A small trailing caster supports the nose of a cleaning robot. Please design the soft tread of its roller.

The roller's hub is acetal, with a boss 24.6 mm long round the axle and a rim 24 mm long. Measured from the axle, its surface lies at radius 8.2 at the ends and 8.35 near the middle, where a bead 4 mm wide rises to 9.1. The axle is level, 14 mm above the floor, and trails 8 mm behind the upright swivel. At axle height the caster's body leaves 25.1 mm between its cheeks, and its wall stands 15.1 mm from the axle at mid-length and 10.7 at the cheeks. The swivel pin's head comes within 14.5 mm of the axle.

Load is up to 7 N. The caster swivels at every turn, on hard floors that may be wet, and should be quiet and leave no marks. Yearly need: 150,000.

Quiet running without marks asks for a soft tread; swivelling under load asks for a small contact patch. A straight cylinder would scrub along its whole length at each turn, and its ends would also hit the body's wall.

So the tread is a barrel: 28 mm in diameter at the middle, which matches the axle height, and 20 at the ends. It touches a hard floor only near its crown. It keeps about 1 mm to the wall and 0.5 to the pin's head.

It is TPE, injection moulded over the hub. TPE hardly bonds to acetal, so the hub's bead has to hold it: the tread closes round the bead and cannot slide off sideways. Its thickness is 4.9 mm over the bead, 5.5 beside it and 1.8 at the ends. The mould parts at the crown, the largest diameter, so both halves draw freely.

CAD program (build123d, mm):

```python
"""Caster tread, with the origin at its middle; the axle, level in use, stands upright along z here."""

from functools import cache
from build123d import *

CASTER_ROLLER_D, CASTER_ROLLER_END, CASTER_ROLLER_LENGTH = 28, 20, 24
CUT = Mode.SUBTRACT


def outline(points, r=0):
    with BuildSketch() as sketch:
        Polygon(*points, align=None)
        if r:
            fillet(sketch.vertices(), r)
    return sketch.sketch


def turned(section, at=(0, 0), mode=Mode.ADD):
    """Revolves a section, or a list of (radius, height), about the upright through at."""
    sketch = outline(section) if isinstance(section, list) else section
    revolve(Pos(*at) * (Plane.XZ * sketch), Axis((*at, 0), (0, 0, 1)), mode=mode)


CASTER_AXLE_D = 3


@cache
def make_caster_hub():
    half = CASTER_ROLLER_LENGTH / 2
    top = [(CASTER_AXLE_D / 2 + 0.08, 0), (CASTER_AXLE_D / 2 + 0.2, half + 0.3), (3.3, half + 0.3), (3.45, 1), (6.6, 1), (6.75, half), (8.2, half), (8.35, 2), (9, 2), (9.1, 0)]
    with BuildPart() as hub:
        turned(top + [(r, -z) for r, z in reversed(top[1:-1])])
    return hub.part


half = CASTER_ROLLER_LENGTH / 2
with BuildPart() as tread:
    with BuildSketch(mode=Mode.PRIVATE) as section:
        with BuildLine():
            Polyline((CASTER_ROLLER_END / 2, half), (7.5, half), (7.5, -half), (CASTER_ROLLER_END / 2, -half))
            ThreePointArc((CASTER_ROLLER_END / 2, -half), (CASTER_ROLLER_D / 2, 0), (CASTER_ROLLER_END / 2, half))
        make_face()
    turned(section.sketch)
    add(make_caster_hub(), mode=CUT)

result = tread.part
```
